- Joins a valve to a hose connection behind an oven's control panel. It carries vacuum, or dry gas at up to 0.35 bar.
- Both ends enter compression fittings for 1/4 in (6.35 mm) tube, with sockets 13 mm deep, whose ferrules bite into soft tube.
- Datum: the upper fitting's mouth, which faces straight rearward. The lower fitting's mouth faces the same way, 75 mm below it and 1.8 mm further back, in the same upright plane.
- Moisture must drain downward and not collect in a dip.
- Free room behind the mouths: 40 mm.
- The joint is undone for service, and the tube goes in from behind, while the panel is off the oven and the room behind it is open.
- 1,200 a year.

Two sockets that face the same way call for a U. Soft copper suits the ferrules and bends cold, so the piece is cut, deburred and bent twice in one plane.

- **Tube:** 6.35 x 0.8 mm, which leaves a 4.75 mm bore.
- **Bends:** 16 mm radius at the centreline, 2.5 times the diameter. Between them lie 43 mm of straight tube.
- **Ends:** 22.8 and 21 mm straight. The sockets take 13 of that, so 8 mm or more stays straight outside each mouth.
- **Reach:** the loop stands about 29 mm behind the mouths, inside the 40 allowed. On its way in or out it takes 13 mm more, 42 in all, so it is fitted with the panel off the oven.

The top leg is level, the middle falls and the lower leg is level again, so there is no dip to hold water. Both legs point forward, so the tube pushes into both fittings in one move.

The part in OpenSCAD (millimetres):

```openscad
// Barb tube. The origin is where the axes of the upper leg and the middle cross,
// 25.8 mm straight behind the upper fitting's mouth; y points forward, z up.

$fn = 96;
eps = 0.01;

DEPTH = 584;
SKIN_T = 1.2;
PANEL_DEEP = 30;
PANEL_Y = DEPTH + PANEL_DEEP;
PANEL_BACK_Y = PANEL_Y - SKIN_T;
VALVE_Z = 190;
BARB_Z = 115;
VALVE_BALL_Z = -16;
BULKHEAD_L = 19;
TUBE_D = 6.35;
TUBE_WALL = 0.8;
TUBE_R = 16;
TUBE_IN = 13;
FITTING_LEG = 27;
MALE_L = 27;
BARB_LOOP_Y = 544;
VALVE_Y = PANEL_BACK_Y + VALVE_BALL_Z;

SOCKET = FITTING_LEG - TUBE_IN;
BARB_TUBE = [
    [0, VALVE_Y - SOCKET - BARB_LOOP_Y, 0],
    [0, 0, 0],
    [0, 0, BARB_Z - VALVE_Z],
    [0, PANEL_Y - BULKHEAD_L - MALE_L + TUBE_IN - BARB_LOOP_Y, BARB_Z - VALVE_Z]
];

// Stations [y, z, angle] of a quarter bend about the centre [y, z]
function bend(centre, from) = [
    for (i = [0 : $fn / 4])
        let (a = from + i * 360 / $fn)
        [centre[0] + TUBE_R * cos(a), centre[1] + TUBE_R * sin(a), a]
];

// Round bar along the U-shaped path, each end longer by extra
module bent_rod(corners, d, extra = 0) {
    stations = concat(
        [[corners[0][1] + extra, corners[0][2], 90]],
        bend([corners[1][1] + TUBE_R, corners[1][2] - TUBE_R], 90),
        bend([corners[2][1] + TUBE_R, corners[2][2] + TUBE_R], 180),
        [[corners[3][1] + extra, corners[3][2], 270]]
    );
    n = $fn;
    last = len(stations) - 1;

    points = [
        for (s = stations, j = [0 : n - 1])
            let (t = j * 360 / n, u = d / 2 * sin(t))
            [d / 2 * cos(t), s[0] + u * cos(s[2]), s[1] + u * sin(s[2])]
    ];
    sides = [
        for (i = [0 : last - 1], j = [0 : n - 1])
            let (k = (j + 1) % n)
            [i * n + j, (i + 1) * n + j, (i + 1) * n + k, i * n + k]
    ];
    ends = [
        [for (j = [0 : n - 1]) j],
        [for (j = [0 : n - 1]) last * n + n - 1 - j]
    ];
    polyhedron(points = points, faces = concat(sides, ends), convexity = 4);
}

module bent_tube(corners) {
    difference() {
        bent_rod(corners, TUBE_D);
        bent_rod(corners, TUBE_D - 2 * TUBE_WALL, eps);
    }
}

bent_tube(BARB_TUBE);
```
